Eight a year, please, of the piece that ties a climbing robot's end plate to its frame rail.

Datum: the lower corner of the rail's end, with u outward along the rail and w up. The rail is 60 mm high. M8 screws come out through its side at u = -82 and -20, w = 15 and 45. The end plate fills u = 0 to 20, w = -155 to -77, and its edge is flush with the rail's side. It has M8 threads at u = 10, w = -139 and -93.

A cover closes the end at u = 20, so nothing may stand beyond that, nor below w = -155. In a fall the safety line pulls the end plate outward with 12 kN at w = -110; two of these pieces share it. Outdoors, salt air.

Rail side and plate edge lie in one plane, so a flat plate joins them without a bend or weld. I laser-cut it from 10 mm 6061-T6, then drill and tap it in a jig.

Each piece takes 6 kN at 140 mm below the middle of the rail's four screws, a moment of 840 N m. Spread over a pattern 62 x 30 mm, and with the direct pull added, the worst M8 carries about 7 kN in shear.

The rail's screws come from inside, so their four holes are tapped here, through the full 10 mm. The two holes for the end plate are plain, 9 mm.

The outline is deepest at the rail, where the bending is greatest, and tapers toward the end plate. At the lower screw row it is 95 mm wide, and the holes leave a stress of about 63 MPa. Corners are rounded by 4 mm.

CAD program (OpenSCAD, mm):

```openscad
// Gusset. x runs outward along the rail and y up; the lower corner of the rail's end is at x = 650, y = 215.

$fn = 96;

CLEAR_M8 = 9;
SHELL_LENGTH = 1360;
RIM = 140;
SKIRT_INSET = 6;
SKIRT_THICK = 4;
SKIRT_LOW = 60;
SKIRT_TOP = RIM - 2;
SKIRT_V = SHELL_LENGTH / 2 - SKIRT_INSET - SKIRT_THICK;
WHEEL_D = 160;
FORK_TOP = 90;
STEER_FACE = 18;
STEER_GEAR_H = WHEEL_D / 2 + FORK_TOP;
BEAM_H = STEER_GEAR_H + STEER_FACE + 4;
BEAM_THICK = 15;
BEAM_TOP = BEAM_H + BEAM_THICK;
PAD_THICK = 8;
RAIL_HEIGHT = 60;
RAIL_LENGTH = 1300;
RAIL_H = BEAM_TOP + PAD_THICK;
RAIL_TOP = RAIL_H + RAIL_HEIGHT;
RAIL_SIDE_SCREWS = [RAIL_H + 15, RAIL_TOP - 15];
END_THICK = 20;
END_SCREWS = [SKIRT_LOW + 16, SKIRT_TOP - 16];
GUSSET_THICK = 10;
GUSSET_SCREWS = [568, 630];  // a fall of 12 kN: 180 MPa in the end plate, 7 kN on an M8

// A plate's outline with rounded corners.
module flat_outline(points, radius) {
    offset(r = radius) offset(delta = -radius) polygon(points);
}

module drill(points, d) {
    for (p = points) translate(p) circle(d = d);
}

module gusset() {
    points = [
        [GUSSET_SCREWS[0] - 15, RAIL_TOP],
        [GUSSET_SCREWS[0] - 15, RAIL_H],
        [SKIRT_V - 30, SKIRT_LOW],
        [SKIRT_V, SKIRT_LOW],
        [SKIRT_V, SKIRT_TOP],
        [RAIL_LENGTH / 2 - 12, RAIL_TOP]
    ];
    linear_extrude(height = GUSSET_THICK)
        difference() {
            flat_outline(points, 4);
            drill([for (v = GUSSET_SCREWS, h = RAIL_SIDE_SCREWS) [v, h]], 8);
            drill([for (h = END_SCREWS) [SKIRT_V - END_THICK / 2, h]], CLEAR_M8);
        }
}

gusset();
```
